End stops on a robot's shoulder and elbow need a hard core inside their rubber.

- Datum: the flat stop face of an aluminium casting.
- The casting has a socket 22 mm across and 7 deep, with an M10 thread in its floor.
- A rubber ring, 22 mm bore, 30 outside and 28 long, goes round the part above the face.
- A lug strikes from the side, over the height from 6 to 28 mm.
- Worst blow from the drive: 1300 N m at 110 mm radius, so 11.8 kN.
- At the shoulder, the moving arm passes 40 mm above the face.
- Oil mist; must be replaceable from the front.
- 9,000 a year.

The blow lands about 17 mm above the face, so the part sees 11.8 kN × 17 mm = 201 N m where it enters the casting.

I turn it from C45 bar, 21.96 mm across, to slide into the socket. It is 35 mm long: 7 in the socket and 28 under the rubber. An 11 mm bore takes an M10 screw from the front. The section at the face has a modulus of 974 mm³, so the stress is 206 MPa, or about 312 with the screw's 30 kN of preload. That is just above the 305 MPa minimum yield of normalised C45 this thick, so the worst blow may leave a slight set.

The socket takes the side force. The screw keeps the sleeve from tipping: 30 kN × 11 mm = 330 N m. A 17 mm counterbore, 9 deep, takes the screw's head, whose top stands 1 mm out, well short of the passing arm. Blackening is enough against oil mist.

The model, in build123d:

```python
"""Stop sleeve."""

import math
from collections import namedtuple
from functools import cache
from build123d import *

LEAD_IN = 0.5
CLEAR = {3: 3.4, 4: 4.5, 5: 5.5, 6: 6.6, 8: 9, 10: 11, 12: 13.5, 16: 18}
BOND_GAP = 0.04  # the sleeve is so much under its socket's diameter, to slide in; the screw alone holds it
STOP_D, STOP_SUNK, STOP_PROUD, STOP_HEAD_SEAT = 22, 7, 28, 19  # an end stop: a steel sleeve in a bored socket, an M10 screw through it, rubber round it
Turned = namedtuple("Turned", "outside inside", defaults=[()])  # steps along z: (diameter, from, to)


def corners(outline):
    """Each corner of an outline with its radius and the directions in and out."""
    points = [Vector(*p[:2]) for p in outline]
    for k, p in enumerate(points):
        yield p, (*outline[k], 0)[2], (p - points[k - 1]).normalized(), (points[(k + 1) % len(points)] - p).normalized()


def profile(outline):
    """A sketch face from corners (a, b) or (a, b, radius)."""
    ends, edges = [], []
    for p, r, before, after in corners(outline):
        half = math.acos(max(-1, min(1, before.dot(after)))) / 2
        ends.append((p - before * r * math.tan(half), p + after * r * math.tan(half)))
        middle = p + (after - before).normalized() * r * (1 / math.cos(half) - 1) if r else None
        edges.append([Edge.make_three_point_arc(ends[-1][0], middle, ends[-1][1])] if r else [])
    for k, (_, leave) in enumerate(ends):
        reach = ends[(k + 1) % len(ends)][0]
        edges[k] += [Edge.make_line(leave, reach)] if (reach - leave).length > 1e-6 else []
    return Face(Wire(sum(edges, [])))


def revolved(outline):
    return Solid.revolve(Plane.XZ * profile(outline), 360, Axis.Z)


def half_section(shape):
    """Radius and z round a turned piece, with a lead-in chamfer on each outside corner."""
    outside = [(d / 2, z) for d, *span in shape.outside for z in span]
    inside = [(d / 2, z) for d, *span in shape.inside for z in span] or [(0, outside[0][1]), (0, outside[-1][1])]
    plain, section = outside + inside[::-1], []
    for k, (p, _, before, after) in enumerate(corners(plain)):
        room = min(math.dist(plain[k], plain[k - 1]), math.dist(plain[k], plain[(k + 1) % len(plain)]))
        c = LEAD_IN if room >= 2 else 0.3
        broken = p.X > 0 and room >= 1 and before.cross(after).Z > 0.5
        section += [(q.X, q.Y) for q in ((p - before * c, p + after * c) if broken else (p,))]
    return section


def turned(shape):
    return revolved(half_section(shape))


STOP_SLEEVE = Turned([(STOP_D - BOND_GAP, -STOP_SUNK, STOP_PROUD)], [(CLEAR[10], -STOP_SUNK, STOP_HEAD_SEAT), (17, STOP_HEAD_SEAT, STOP_PROUD)])


@cache
def make_stop_sleeve():
    with BuildPart() as sleeve:
        add(turned(STOP_SLEEVE))
    return sleeve.part


result = make_stop_sleeve()
```
